This piece closes the front of a drive wheel's motor and carries the wheel, 3,000 times a year. Distances start at the motor shell's joint face, angles at a 25.2 mm pinion, which turns 45 mm off the axis from 56.5 mm on and must pass grease to the shaft. The shell has a 111 mm spigot, 3 mm long, and four M5 tie bolts on a 121 mm circle, at 45 degrees and every 90. Two 100 mm bore bearings with a spacer occupy 12.5 to 50.5 mm, then a 5 mm M100 x 1.5 nut. The shaft needs a 22 x 35 x 7 seal from 39 mm and a 40 x 12 bearing with circlip from 47 mm. At 76 mm a gear case joins with a 52 mm spigot, 4 mm long, and on a 78 mm circle six M8 screws, every 48 degrees from 60, and 6 mm dowels at 84 and 276. The wheel puts 6,900 N radially at 39 mm, and 3,450 N sideways at 105 mm radius.

At the gear case joint the loads add up to 6,900 x 0.037 + 3,450 x 0.105 = 618 N m. Ductile iron, sand-cast, combines flange and hollow nose in one piece. The nose wall is about 8 to 9 mm thick; even the whole moment on that ring gives only 618,000/48,000 = 13 MPa, so the bearings set its size.

The seat is ground to 99.98 mm, a sliding fit for rings that stand still, against a 106 mm shoulder. A 97.8 mm relief ends the thread under the last ring. The flange is 8.5 mm thick and tapped through for the tie bolts, with a recess 3.5 mm deep for the shell's spigot.

Seal and bearing sit in one stepped bore, in line with the gear case's pilot. A 29 mm pocket clears the pinion by 1.9 mm all round and breaks out of the nose, so the six M8 threads keep to the rest of the circle. A 12 mm slot leads grease inward.

The part in CadQuery (millimetres):

```python
"""Front shield. The motor shell's joint face lies at z = -39, so z is the distance from it less 39; +x points at the pinion."""

import math
import cadquery as cq

PITCH = {3: 0.5, 4: 0.7, 5: 0.8, 6: 1, 8: 1.25, 10: 1.5}
WHEEL_BEARING = (100, 125, 13)  # 71820 AC, angular contact at 25 degrees
BEARING_6203 = (17, 40, 12)
MOTOR_SEAL = (22, 35, 7)
DOWEL_D = 6
BORE_CLIP_GROOVE = 42.5
BORE_CLIP_SLOT = 1.85
PINION = (1.25, 12, 0.4)
LARGE_GEAR = (1.25, 60, -0.4)
CENTRES = PINION[0] * (PINION[1] + LARGE_GEAR[1]) / 2
WHEEL_BEARINGS_Z = (-26.5, -1.5)
BEARINGS_END_Z = WHEEL_BEARINGS_Z[1] + WHEEL_BEARING[2]
NOSE_D = WHEEL_BEARING[0] - 0.02
LOCK_PITCH = 1.5
LOCK_NUT_H = 5
LOCK_NUT_Z = (BEARINGS_END_Z, BEARINGS_END_Z + LOCK_NUT_H)
SHELL_Z = (-100, -39)
SPIGOT_D = 111
SPIGOT_ROOM = 3.5
TIE_PCD, TIE_SCREW, TIE_ANGLES = 121, 5, (45, 135, 225, 315)
FRONT_D, FRONT_BACK_Z = 134, -30.5
NOSE_END_Z, NOSE_FREE_D, NOSE_SHOULDER_D = 37, 97.8, 106
NOSE_RELIEF = (NOSE_FREE_D, BEARINGS_END_Z - 2.3, BEARINGS_END_Z)  # behind the thread
NOSE_ROOM_D, NOSE_ROOM_Z, NOSE_HUB_D, NOSE_HUB_Z = 85, 8, 50, -3
NOSE_PILOT_D, NOSE_PILOT_Z, NOSE_LIP_D = 52, 26, 26
FRONT_BEARING_Z, MOTOR_SEAL_Z = 8, 0
NOSE_PCD, NOSE_SCREW, NOSE_THREAD_L = 78, 8, 17
NOSE_ANGLES, NOSE_DOWEL_ANGLES = (60, 108, 156, 204, 252, 300), (84, 276)
NOSE_DOWEL_Z = 28
POCKET_D, POCKET_Z, GREASE_WAY_W, GREASE_WAY_Z = 29, LOCK_NUT_Z[1], 12, 26.2
FRONT_BEARING_END_Z = FRONT_BEARING_Z + BEARING_6203[2]
FRONT_CLIP_GROOVE = (BORE_CLIP_GROOVE, FRONT_BEARING_END_Z, FRONT_BEARING_END_Z + BORE_CLIP_SLOT)


def polar(d, angles, x=0):
    """Points on a circle of diameter d about (x, 0)."""
    return [(x + d / 2 * math.cos(math.radians(a)), d / 2 * math.sin(math.radians(a))) for a in angles]


def lean(height, draft):
    """What a diameter gains or loses by its draft."""
    return 2 * abs(height) * math.tan(math.radians(draft))


NOSE_DOWELS_XY = polar(NOSE_PCD, NOSE_DOWEL_ANGLES)
FRONT_OUTSIDE = [(FRONT_D, SHELL_Z[1], 0.8), (FRONT_D, FRONT_BACK_Z, 0.8), (NOSE_SHOULDER_D, FRONT_BACK_Z, 0, 0.5), (NOSE_SHOULDER_D, WHEEL_BEARINGS_Z[0], 0.3),
                 (NOSE_D, WHEEL_BEARINGS_Z[0], 0, 0.5), (NOSE_D, LOCK_NUT_Z[1]), (NOSE_FREE_D, LOCK_NUT_Z[1] + LOCK_PITCH), (NOSE_FREE_D, NOSE_END_Z, 1)]
FRONT_RECESS = [(SPIGOT_D, SHELL_Z[1], 0.5), (SPIGOT_D, SHELL_Z[1] + SPIGOT_ROOM, 0, 0.4)]
FRONT_ROOM = [(NOSE_ROOM_D, SHELL_Z[1] + SPIGOT_ROOM), (NOSE_ROOM_D - lean(NOSE_ROOM_Z - SHELL_Z[1] - SPIGOT_ROOM, 2), NOSE_ROOM_Z, 0, 5),
              (NOSE_HUB_D + lean(NOSE_ROOM_Z - NOSE_HUB_Z, 5), NOSE_ROOM_Z, 0, 5), (NOSE_HUB_D, NOSE_HUB_Z, 0, 2)]
FRONT_BORE = [(NOSE_LIP_D, NOSE_HUB_Z), (NOSE_LIP_D, MOTOR_SEAL_Z), (MOTOR_SEAL[1], MOTOR_SEAL_Z, 0, 0.4), (MOTOR_SEAL[1], FRONT_BEARING_Z, 0.4), (BEARING_6203[1], FRONT_BEARING_Z, 0, 0.4),
              (BEARING_6203[1], NOSE_PILOT_Z, 0.6), (NOSE_PILOT_D, NOSE_PILOT_Z, 0, 0.4), (NOSE_PILOT_D, NOSE_END_Z, 0.6)]


def half_section(outline):
    """The half section of a round piece, from its rows."""
    points = [(row[0] / 2, row[1]) for row in outline]
    section = cq.Sketch().polygon(points + points[:1])
    for row, point in zip(outline, points):
        corner = cq.selectors.NearestToPointSelector((*point, 0))
        if len(row) == 3:
            section = section.reset().vertices(corner).chamfer(row[2]).reset()
        elif len(row) == 4:
            section = section.reset().vertices(corner).fillet(row[3]).reset()
    return section


def level(z):
    return cq.Workplane("XY", origin=(0, 0, z))


def bore(body, d, z0, z1, spots=((0, 0),), point=0):
    """Holes from z0 to z1 in the body; point: the angle of the drill that leaves its cone at z1."""
    cone = math.copysign(d / 2 / math.tan(math.radians(point / 2)), z1 - z0) if point else 0
    tool = (
        cq.Workplane("XZ")
        .polyline([(0, z0), (d / 2, z0), (d / 2, z1), (0, z1 + cone)])
        .close()
        .revolve(360, (0, 0, 0), (0, 1, 0))
        .val()
    )
    return body.cut(cq.Workplane("XY").pushPoints(spots).eachpoint(lambda loc: tool.moved(loc)))


def tapped(body, d, z0, length, spots):
    """Blind threads: the tap goes length from z0, its drill three pitches further."""
    pitch = PITCH[d]
    body = bore(body, d - pitch, z0, z0 + length + math.copysign(3 * pitch, length), spots, point=140)
    return bore(body, d, z0, z0 + length, spots)


shield = (
    cq.Workplane("XZ")
    .placeSketch(half_section(FRONT_OUTSIDE[::-1] + FRONT_RECESS + FRONT_ROOM + FRONT_BORE))
    .revolve(360, (0, 0, 0), (0, 1, 0))
)
shield = shield.cut(
    level(NOSE_RELIEF[1]).circle(FRONT_D / 2).circle(NOSE_RELIEF[0] / 2).extrude(NOSE_RELIEF[2] - NOSE_RELIEF[1])
)
shield = bore(shield, *FRONT_CLIP_GROOVE)
shield = bore(shield, POCKET_D, NOSE_END_Z, POCKET_Z, [(CENTRES, 0)])  # room for the countershaft's pinion
shield = shield.cut(  # way of the grease, from the pocket to the shaft
    level(GREASE_WAY_Z).center(CENTRES / 2, 0).rect(CENTRES, GREASE_WAY_W).extrude(NOSE_END_Z - NOSE_PILOT_Z)
)
shield = tapped(shield, NOSE_SCREW, NOSE_END_Z, -NOSE_THREAD_L, polar(NOSE_PCD, NOSE_ANGLES))
shield = bore(shield, DOWEL_D - 0.2, NOSE_END_Z, NOSE_DOWEL_Z - 2, NOSE_DOWELS_XY, point=140)
shield = bore(shield, DOWEL_D, NOSE_END_Z, NOSE_DOWEL_Z - 1, NOSE_DOWELS_XY)
shield = bore(shield, TIE_SCREW, SHELL_Z[1], FRONT_BACK_Z, polar(TIE_PCD, TIE_ANGLES))

result = shield
```
